Batteries are lifted out of a parade cart through two openings in its 2 mm steel deck, and one cover must close both. From the centre of the bay, the openings reach 442 forward and back and 310 to each side, with a 50 wide strip of deck between them. Steel crossmembers run under the deck just outside the front and rear ends. The feet of a large figure stand beside the bay, their plates starting 395 from the middle line; two claws reach in over the deck, one with its tip 408 forward of the centre, 316 to the right and only 5 up, the other 8 forward, 310 to the left and 29 up. Another hatch begins 470 behind the centre and stands 1 above the deck. The back of the driver's seat leans over the front end on the right, 75 up at the well's edge. One mechanic removes the cover under the figure's belly, with 750 mm of height. Rain and dust should stay out. The need is 20 a year.

A single flat plate, 925 x 684, covers both wells. It laps the deck by 20 at the ends and 32 at the sides, rests on the strip between the openings as well, and stays over 50 clear of the foot plates. The right claw's tip clears its top by only 2 and the left one's by 26, so the cover slides back about 540, clear of both feet's toes, before it is lifted. In 3 mm mild steel it weighs 0.925 x 0.684 x 3 x 7.85 = 15 kg, and its handles add 0.2, which one person can manage. A bare sheet would lie flat with nothing to grip, and after 8 mm its rear edge would meet the raised hatch behind. So two bow handles of 10 mm rod, 40 high and 120 wide, are welded on top, 60 from the rear edge and 200 to each side of the middle; each leaves 100 x 30 for the fingers. Raising that end by 10 clears the step, and lifts the sheet under the right claw by only 10 x 54 / 925 = 0.6.

Four 5.5 mm holes take tapping screws into the deck. They lie 422.5 from the centre lengthwise, 20 inside the crossmembers' edges, so the screws pierce only thin sheet. Across, they are at 330, 20 outside the wells. The plate is laser cut, with 10 mm corners and a brushed 0.3 edge break for the hands that lift it. There is no seal, so it sheds rain but isn't watertight.

The part in FreeCAD (millimetres):

```python
"""Battery hatch. x runs forward from the cart's rear axle, so the centre of the bay lies at x = 1357.5, y = 0; the underside is z = 0."""

import FreeCAD as App
import Part
from FreeCAD import Vector
import math


def grid(dx, dy, centre=(0, 0)):
    return [(centre[0] + u * dx / 2, centre[1] + v * dy / 2) for u, v in ((-1, -1), (1, -1), (1, 1), (-1, 1))]


EDGE_BREAK = 0.3  # brushed onto the cart's open cut edges
HATCH_X = (495, 890)
SKIRT_X = (495, 1825)
TAPPING_HOLE = 5.5
HATCH_T, WELL_HALF, WELL_LAP = 3, 310, 32  # the batteries are lifted out through two wells under one hatch
WELL_SCREWS = grid(845, 660, ((HATCH_X[1] + SKIRT_X[1]) / 2, 0))
HANDLE_D, HANDLE_H, HANDLE_HALF, HANDLE_BEND = 10, 40, 55, 16  # rod, height, from the middle to each foot, bend of the rod's middle line
HANDLES = [(HATCH_X[1] + 65, y) for y in (-200, 200)]  # they raise the rear edge over the hatch behind


def bow_handle():
    """A bow of round rod, bent in the plane z = 0; its feet stand on y = 0."""
    x, y, r = HANDLE_HALF, HANDLE_H - HANDLE_D / 2, HANDLE_BEND
    d = r * math.sqrt(0.5)
    bow = Part.Wire([
        Part.LineSegment(Vector(-x, 0, 0), Vector(-x, y - r, 0)).toShape(),
        Part.Arc(Vector(-x, y - r, 0), Vector(r - x - d, y - r + d, 0), Vector(r - x, y, 0)).toShape(),
        Part.LineSegment(Vector(r - x, y, 0), Vector(x - r, y, 0)).toShape(),
        Part.Arc(Vector(x - r, y, 0), Vector(x - r + d, y - r + d, 0), Vector(x, y - r, 0)).toShape(),
        Part.LineSegment(Vector(x, y - r, 0), Vector(x, 0, 0)).toShape(),
    ])
    rod = Part.Wire([Part.Circle(Vector(-x, 0, 0), Vector(0, 1, 0), HANDLE_D / 2).toShape()])
    return bow.makePipeShell([rod], True, False)


handle = bow_handle()

x0, x1 = HATCH_X[1] + 5, SKIRT_X[1] - 5
half = WELL_HALF + WELL_LAP
sheet = Part.makeBox(x1 - x0, 2 * half, HATCH_T, Vector(x0, -half, 0))
corners = [e for e in sheet.Edges if abs(e.CenterOfMass.z - HATCH_T / 2) < 0.001]
sheet = sheet.makeFillet(10, corners)
rims = [e for e in sheet.Edges if abs(e.CenterOfMass.z - HATCH_T / 2) > 0.001]
sheet = sheet.makeChamfer(EDGE_BREAK, rims)
sheet = sheet.cut([Part.makeCylinder(TAPPING_HOLE / 2, HATCH_T + 2, Vector(x, y, -1)) for x, y in WELL_SCREWS])

# welded on, with the grip across the cart
turn = App.Rotation(Vector(0, 0, 1), 90) * App.Rotation(Vector(1, 0, 0), 90)
handles = [handle.transformed(App.Placement(Vector(x, y, HATCH_T), turn).toMatrix()) for x, y in HANDLES]

result = sheet.fuse(handles).removeSplitter()
Part.show(result)
```
